Upper cover of a small folding quadcopter; it also traps the arms in their hinges. Millimetres: x from the centre plane, y rearward, z from the ground.
- Hull edge: z 33.2 ahead of y −1.5, half width about 30; z 14.2 behind y 1, half width 20.6, but 31.4 at the arms. Tail: y 61.3. Nose seam: y −54, swept back 0.7 per mm beyond x 12.7.
- Hull screw holes: (±25.2, −34), top z 34.8; (±23.2, 56.7), top z 15.
- Arm roots, 9 wide, with journals 7 diameter × 2 on shoulders at z 40.2, (±24, −20.6), and z 22.3, (±25.5, 47.8). Stop them 30° ahead of square and 114° back; 29.5° behind square and 112° forward.
- Arm load: 10 N, 82 out.
- Motor wires: three of 0.7 diameter rise through each journal and leave toward the centre plane.
- Detent springs to hold down: tops z 39.7, (±17.4, −20.6 ± 9.5); z 21.8, (±18.9, 47.8 ± 9.5).
- Battery, leaving rearward: 32.8 wide to z 31.8; 19 wide above, from y 26.1.
- Button: 9 diameter, (0, 13), on a flange 11 across, top z 45, which the cover keeps in; key on its front, 1.4 wide, to z 46.2.
- Sensor foam: top z 43.2, (−8.5, 3.5).
- 100,000 yearly.

One cover has to close the body, carry four hinges and guide a battery, so everything hangs from its roof and draws downward. I mould it in ABS with a 1.2 mm skin.

Each journal gets a 7.2 mm sleeve, hollow up to the roof and slotted 3.4 mm wide toward the centre so that wires can pass. The arm slots run out at the hull seam, which lets the mould form them without slides, and their end faces are the stops. The slot's roof lies 0.1 mm above the arm's root and takes the lift of a knock.

Ribs 1 mm thick end 0.1 mm above the detent springs. The rear ones also guide the battery, 0.4 mm from its sides, and two long ribs guide it 0.2 mm above its top. The screw bosses are 3.8 mm across with 1.35 mm pilots, 5.6 mm deep, for 1.7 mm thread-forming screws driven from below. The button hole is 9.35 mm, with a keyway in its collar. A round hood presses the foam down by 0.6 mm, so that it keeps draughts off the sensor. This is a barometer and the hood is closed above, so the foam must be open-celled to let the outside pressure in.

CAD program (CadQuery, mm):

```python
"""Top shell."""

import math
import cadquery as cq

WALL = 1.2
THIN = 1.0  # ribs
DRAFT = 1.0
FINE_DRAFT = 0.6  # ribs, bores and bosses
PLAY = 0.1
SIDES = (1, -1)
SHELL_SCREW_PILOT, SHELL_SCREW_BOSS = 1.35, 3.8  # thread-forming
WAIST = 20.6  # half width at the rear seam
TAIL_Y = 61.3
FLOOR_Z = 12.2  # underside of the hull
REAR_SEAM_Z = 14.2
FRONT_SEAM_Z = 33.2
SHELF_Z = FRONT_SEAM_Z - WALL
SEAM_STEP_Y = (-1.5, 1)  # where the seam drops from the front level to the rear one
NOSE_SEAM_Y = -54
NOSE_SEAM_X = 12.7
NOSE_SWEEP = 0.7
BACK = [
    (-57, 44.4, 16, 44.3, 41),
    (-41, 48.4, 16, 48.3, 45),
    (-28, 50.2, 16, 50.1, 46.5),
    (-17, 50.4, 16, 50.3, 46.5),
    (-7, 49.8, 16, 49.6, 46),
    (2, 49, 15.8, 48.7, 45.2),
    (13, 47.8, 15.3, 47.4, 44.2),
    (26, 45.9, 14.6, 45.5, 42.3),
    (36, 44.3, 14.2, 44.1, 40.4),
    (39, 43.8, 14.3, 44.5, 39.8),
    (44, 42.9, 14.5, 46.8, 38.9),
    (50, 41.7, 14.5, 47.8, 38),
    (56, 40.5, 14.1, 46.6, 37.3),
    (TAIL_Y, 39.4, 13.6, 44.4, 36.8),
]
SHOULDER_X, FLANK_FOOT_X = 22, 8
SHOULDER = [
    (-49, 0.7, 41.6, 16, 47.6, 28.5, 48.3, 6),
    (-40, 0.45, 45, 16, 50.8, 29.4, 51, 6.3),
    (-30, 0.1, 47.9, 16, 52.6, 30, 52.5, 6.5),
    (-20, -0.25, 48.1, 16.2, 52.6, 30.2, 52.6, 6.5),
    (-11, -0.6, 46.6, 16.7, 51.2, 30.1, 51.9, 6),
    (-6, -0.76, 45.4, 17.2, 50.1, 29.7, 50.8, 5),
    (-4.2, -0.8, 44.6, 17.6, 49.2, 28.9, 49.6, 4.5),
]
KNUCKLE = [(17, 27.6), (31.4, 42), (31.4, 57.5), (27.5, 60.3), (17, 61)]
KNUCKLE_CROWN = [(17, 37), (22.5, 44), (22.5, 56), (21, 58.5), (17, 59.5)]
KNUCKLE_EDGE_Z, KNUCKLE_TOP_Z = 26.8, 30.2
DECK_Z = SHELF_Z
FRONT_SHELL_SCREW, REAR_SHELL_SCREW = (25.2, -34), (23.2, 56.7)
SCREW_SEAT = 1.6  # depth of the shell screws' heads under the hull's skin
ROOF_RIB_X, GUIDE_X = 11.6, 16.8  # ribs in the top shell that guide the battery from above and from the sides
BUTTON_Y, BUTTON_D, BUTTON_TOP = 13, 9, 48.1
BUTTON_SEAT = 45.4
ARM_HALF, NECK_H, ARM_SPLIT = 4.5, 6.9, 5.4
JOURNAL_D = 7
JOURNAL_H = 2


class Arm:
    def __init__(self, pivot, heading, fold):
        self.pivot, self.heading, self.fold = pivot, heading, fold


FRONT = Arm((24, -20.6, FRONT_SEAM_Z + PLAY), -30, 114)
REAR = Arm((25.5, 47.8, 15.4), 29.5, -112)
DETENT_X = 6.6
DETENT_SPAN = 9.5
DETENT_H = 6.2
DETENT_EYE = 2.2
PACK_X = 16.4
PACK_TOP = DECK_Z - 0.2
PACK_PLAY = 0.3
SKIRT_Y = (4, 24)
PANEL_X, PANEL_Y, PANEL_CORNER = 9.5, 26.1, 1.8  # its sides are parallel, so that the pack slides out
BOARD_Z = 40.2
BOARD_H = 1
BOARD_TOP = BOARD_Z + BOARD_H
BAROMETER = (-8.5, 3.5)
FOAM = (8, 8, 2)
FOAM_WINDOW = 4.4
FOAM_SQUEEZE = 0.6


def lean(height, draft=DRAFT):
    return height * math.tan(math.radians(draft))


def polar(r, angle, centre=(0, 0)):
    return centre[0] + r * math.cos(math.radians(angle)), centre[1] + r * math.sin(math.radians(angle))


def inset(points, by):
    """An anticlockwise polygon with every side moved inward."""
    moved = []
    for a, b, c in zip(points[-1:] + points[:-1], points, points[1:] + points[:1]):
        n, m = (cq.Vector(p[1] - q[1], q[0] - p[0]).normalized() for p, q in ((a, b), (b, c)))
        step = (n + m) * (by / (1 + n.dot(m)))
        moved.append((b[0] + step.x, b[1] + step.y))
    return moved


def blended(corners, blends):
    """A closed outline whose corners are rounded over the given lengths."""
    corners, turns = [cq.Vector(*c) for c in corners], []
    for k, (b, blend) in enumerate(zip(corners, blends)):
        ends = []
        for j in (k - 1, (k + 1) % len(corners)):
            way = corners[j] - b
            ends.append(b + way.normalized() * (blend * min(1, 0.94 * way.Length / (blend + blends[j]))))
        turns.append([ends[0], ends[0] + (b - ends[0]) * 0.58, ends[1] + (b - ends[1]) * 0.58, ends[1]])
    edges = []
    for turn, after in zip(turns, turns[1:] + turns[:1]):
        edges += [cq.Edge.makeBezier(turn), cq.Edge.makeLine(turn[3], after[0])]
    return cq.Wire.assembleEdges(edges)


def even(rows, count):
    """Rows at even steps, on curves that pass through the given ones and never overshoot them."""
    steps = [math.hypot(b[0] - a[0], max(abs(v - u) for u, v in zip(a[1:], b[1:]))) for a, b in zip(rows, rows[1:])]
    rates = [[(v - u) / h for u, v in zip(a, b)] for a, b, h in zip(rows, rows[1:], steps)]
    slopes = [rates[0], *([2 * p * q / (p + q) if p * q > 0 else 0 for p, q in zip(a, b)] for a, b in zip(rates, rates[1:])), rates[-1]]
    out = []
    for i in range(count):
        s, k = i * sum(steps) / (count - 1), 0
        while k < len(steps) - 1 and s > steps[k]:
            s, k = s - steps[k], k + 1
        t, h = s / steps[k], steps[k]
        out.append([(1 + 2 * t) * (1 - t) ** 2 * a + t * (1 - t) ** 2 * h * p + t * t * (3 - 2 * t) * b + t * t * (t - 1) * h * q for a, b, p, q in zip(rows[k], rows[k + 1], slopes[k], slopes[k + 1])])
    return out


def both(shape):
    """A shape and its mirror image on the other side of the craft."""
    return cq.Workplane(obj=shape).add(shape.mirror("YZ"))


def back(wall=0.0):
    """The long middle of the body with its tail horns, wall under the skin."""
    sections = []
    for y, top, edge_x, edge_z, side_z in even(BACK[:-1] + [(TAIL_Y - wall, *BACK[-1][1:])], 36):
        half = [(WAIST + lean(REAR_SEAM_Z - 8), 8), (WAIST - lean(side_z - REAR_SEAM_Z), side_z), (edge_x, edge_z), (10, top)]
        corners = inset(half + [(-x, z) for x, z in half[::-1]], wall * 1.03)
        blends = [1, 3 - wall / 2, 2.2 - wall / 2, 0.8]
        sections.append(blended([(x, y - lean(z - REAR_SEAM_Z), z) for x, z in corners], blends + blends[::-1]))
    return cq.Solid.makeLoft(sections)


def shoulder(wall=0.0):
    """The left shoulder, from the nose seam to its swept rear face."""
    rows = SHOULDER if not wall else SHOULDER[:-2] + [(SHOULDER[-1][0] - 1.3 * wall, *SHOULDER[-2][1:])]
    sections = []
    for y, sweep, foot_z, flank_x, flank_z, out_x, out_z, blend in even(rows, 26):
        corners = inset([(FLANK_FOOT_X, 28), (out_x + 0.1, 28), (out_x - 0.5, out_z), (flank_x, flank_z), (FLANK_FOOT_X, foot_z)], wall * 1.05)
        sections.append(blended([(x, y + sweep * (x - SHOULDER_X) - lean(z - 42, 1.5), z) for x, z in corners], [1, 1, blend - wall, 1.4, 0.6]))
    return cq.Solid.makeLoft(sections)


def stack(levels, blends):
    """A ruled loft through outlines in plan, each at its height."""
    return cq.Solid.makeLoft([blended([(x, y, z) for x, y in outline], blends) for outline, z in levels], True)


def knuckle(wall=0.0):
    """The bulge that houses the root of the left rear arm."""
    blends = [1, 3.5 - wall, 2.5 - wall, 2.5 - wall, 1]
    foot = inset(KNUCKLE, wall - lean(REAR_SEAM_Z - 10, 1.5))
    edge = inset(KNUCKLE, wall + lean(KNUCKLE_EDGE_Z - REAR_SEAM_Z, 1.5))
    levels = [(foot, 10), (inset(edge, -0.03), KNUCKLE_EDGE_Z - 1 - wall / 2), (inset(edge, 0.6), KNUCKLE_EDGE_Z - wall * 0.9), (inset(KNUCKLE_CROWN, wall / 3), KNUCKLE_TOP_Z - wall)]
    return stack(levels, blends)


def body_skin(wall=0.0):
    return (
        cq.Workplane(obj=back(wall))
        .clean()
        .union(both(shoulder(wall)), clean=False)
        .union(both(knuckle(wall)), clean=False)
    )


def slab(points, z0, z1, draft=0.0):
    """A polygon in plan at z0, raised or sunk to z1 and narrowing on the way."""
    area = sum(a[0] * b[1] - a[1] * b[0] for a, b in zip(points, points[1:] + points[:1]))
    points = points if area > 0 else points[::-1]
    rings = [[(x, y, z) for x, y in inset(points, by)] for z, by in ((z0, 0), (z1, lean(abs(z1 - z0), draft)))]
    walls = [[a, b, d, c] for a, b, c, d in zip(rings[0], rings[0][1:] + rings[0][:1], rings[1], rings[1][1:] + rings[1][:1])]
    faces = [cq.Face.makeFromWires(cq.Wire.makePolygon(corners, close=True)) for corners in rings + walls]
    return cq.Solid.makeSolid(cq.Shell.makeShell(faces)).fix()


def nose_side(gap=0.0):
    """All that lies ahead of the nose seam."""
    y, reach = NOSE_SEAM_Y + gap, 60
    return slab([(NOSE_SEAM_X, y), (NOSE_SEAM_X + reach, y + reach * NOSE_SWEEP), (NOSE_SEAM_X + reach, -120), (-NOSE_SEAM_X - reach, -120), (-NOSE_SEAM_X - reach, y + reach * NOSE_SWEEP), (-NOSE_SEAM_X, y)], -20, 90)


def hull_side():
    """All that lies under the seam between top shell and hull."""
    corners = [(-120, FRONT_SEAM_Z), (SEAM_STEP_Y[0], FRONT_SEAM_Z), (SEAM_STEP_Y[1], REAR_SEAM_Z), (120, REAR_SEAM_Z), (120, -40), (-120, -40)]
    return cq.Workplane("YZ", origin=(-80, 0, 0)).polyline(corners).close().extrude(160)


def symmetric(half):
    """The left half of an outline, from front to rear, completed by its mirror image."""
    return half + [(-x, y) for x, y in half[::-1]]


def rib(x0, x1, y0, y1, z0, z1, draft=FINE_DRAFT):
    return slab([(x0, y0), (x1, y0), (x1, y1), (x0, y1)], z0, z1, draft)


def turned(profile, at=(0, 0, 0), axis=(0, 0, 1)):
    """Points (radius, height) revolved about an axis."""
    solid = cq.Workplane("XZ").polyline(profile).close().revolve(360, (0, 0, 0), (0, 1, 0)).solids().val()
    return solid.moved(cq.Location(cq.Plane(at, normal=axis)))


def boss(x, y, root, tip, d, draft=FINE_DRAFT):
    """A round boss or core pin, d across at its tip and wider by the draft at its root."""
    high = abs(tip - root)
    return turned([(0, 0), (d / 2 + lean(high, draft), 0), (d / 2, high), (0, high)], (x, y, root), (0, 0, tip - root))


def bore(at, axis, d, depth, lead_in=0.25, draft=0.0):
    """A hole with a lead-in, from its mouth along the axis; d holds halfway down."""
    wide, narrow = d / 2 + lean(depth / 2, draft), d / 2 - lean(depth / 2, draft)
    return turned([(0, 0), (wide + lead_in, 0), (wide, lead_in), (narrow, depth), (0, depth)], at, axis)


def pilot(at, axis, depth):
    """The cored hole in which a screw forms its thread."""
    return bore(at, axis, SHELL_SCREW_PILOT, depth, draft=FINE_DRAFT)


def arm_slot(arm, bottom):
    """The room that the neck of a left arm sweeps; its two ends are the stops of the fold."""
    first, last = sorted((arm.heading, arm.heading + arm.fold))
    top, reach = arm.pivot[2] + NECK_H + PLAY, 19
    half = ARM_HALF + 0.01 + lean(arm.pivot[2] + ARM_SPLIT - bottom, FINE_DRAFT)
    start, end = polar(half, first - 90, arm.pivot), polar(half, last + 90, arm.pivot)
    return slab([start, polar(reach, first, start), polar(reach, (first + last) / 2, arm.pivot), polar(reach, last, end), end], bottom, top, FINE_DRAFT)


def panel(half, front, rear, z0, z1, corner):
    """The outline of the battery's panel, with its round front corners, raised from z0 to z1."""
    outline = symmetric([(half, front), (half, rear)])
    return stack([(outline, z0), (inset(outline, lean(z1 - z0, FINE_DRAFT)), z1)], [corner, corner / 3, corner / 3, corner])


def pack_opening():
    """The battery's way through the tail and the back."""
    tail = rib(-PACK_X - PACK_PLAY - 0.2, PACK_X + PACK_PLAY + 0.2, TAIL_Y - 3, TAIL_Y + 3, REAR_SEAM_Z - 1, DECK_Z)
    return cq.Workplane(obj=tail).add(
        panel(PANEL_X + PACK_PLAY + 0.2, PANEL_Y - PACK_PLAY - 0.1, TAIL_Y + 2, PACK_TOP - 1, 52, PANEL_CORNER + PACK_PLAY)
    )


def detent_pegs(arm):
    return [(arm.pivot[0] - DETENT_X, arm.pivot[1] + side * DETENT_SPAN) for side in SIDES]


def detent_z(arm):
    return arm.pivot[2] + 0.2


SHELL_SCREWS = [(*FRONT_SHELL_SCREW, SHELF_Z + SCREW_SEAT), (*REAR_SHELL_SCREW, FLOOR_Z + SCREW_SEAT)]
ROOF_Z = 56  # above all of the skin


def top_shell_fittings():
    """Left half of what hangs from the roof: journal sleeves, screw bosses, and ribs that hold the detents down and guide the battery."""
    inside = cq.Workplane()
    for arm in (FRONT, REAR):
        x, y, z = arm.pivot
        face = z + NECK_H + PLAY
        inside = (
            inside.union(boss(x, y, face + 14, face, JOURNAL_D + 2.5))
            .union(rib(x + 2, x + 9, y - 3.2, y + 3.2, face + 14, face))
            .cut(bore((x, y, face), (0, 0, 1), JOURNAL_D + 2 * PLAY, JOURNAL_H + 0.4, 0.3, DRAFT))
            .cut(boss(x, y, face, face + 14, JOURNAL_D - 0.4))
            .cut(rib(x - 7, x, y - 1.7, y + 1.7, face, face + 14))  # way out for the motor leads
        )
        for px, py in detent_pegs(arm):
            inner = GUIDE_X if arm is REAR else px - DETENT_EYE / 2
            inside = inside.union(rib(inner, px + 2.8, py - THIN / 2, py + THIN / 2, detent_z(arm) + DETENT_H + PLAY, ROOF_Z, -FINE_DRAFT))
    inside = inside.union(rib(ROOF_RIB_X - THIN / 2, ROOF_RIB_X + THIN / 2, SKIRT_Y[1] + 0.5, TAIL_Y, DECK_Z, ROOF_Z, -FINE_DRAFT))
    for x, y, seat in SHELL_SCREWS:
        inside = inside.union(boss(x, y, seat + 20, seat + WALL, SHELL_SCREW_BOSS))
        inside = inside.cut(pilot((x, y, seat + WALL), (0, 0, 1), 5.6))
    x, y, seat = SHELL_SCREWS[0]
    inside = inside.union(rib(x + 1.2, x + 6, y - 0.65, y + 0.65, seat + 20, seat + 2 * WALL))
    x, y, seat = SHELL_SCREWS[1]
    return inside.union(rib(x - 1.5, x + 1.5, y + 1.2, y + 6, seat + 20, seat + WALL))


def button_hole():
    return boss(0, BUTTON_Y, BUTTON_SEAT - 1, BUTTON_TOP + 2, BUTTON_D + 0.35)


collar = boss(0, BUTTON_Y, ROOF_Z, BUTTON_SEAT, BUTTON_D + 2.6)
rim = BOARD_TOP + FOAM[2] - FOAM_SQUEEZE
hood = boss(*BAROMETER, ROOF_Z, rim, FOAM_WINDOW + 2 * WALL).cut(boss(*BAROMETER, rim, ROOF_Z, FOAM_WINDOW - 0.3))  # squeezes the foam round the barometer
fittings = [f for left in top_shell_fittings().solids().vals() for f in both(left).vals()] + [collar, hood]
mid_skin = body_skin(WALL / 2).val()
trimmed = [solid for f in fittings for solid in f.intersect(mid_skin).Solids()]

shell = (
    body_skin()
    .cut(body_skin(WALL), clean=False)
    .union(cq.Workplane().newObject(trimmed), clean=False)
    .cut(hull_side().add(nose_side()), clean=False)
    .cut(both(arm_slot(FRONT, FRONT_SEAM_Z - 1)).add(both(arm_slot(REAR, REAR_SEAM_Z - 1))), clean=False)
    .cut(pack_opening(), clean=False)
    .cut(button_hole(), clean=False)
    .cut(rib(-0.9, 0.9, BUTTON_Y - 7, BUTTON_Y - 4, BUTTON_SEAT - 1, BUTTON_SEAT + 1.3), clean=False)  # keyway of the button
)

result = shell
```
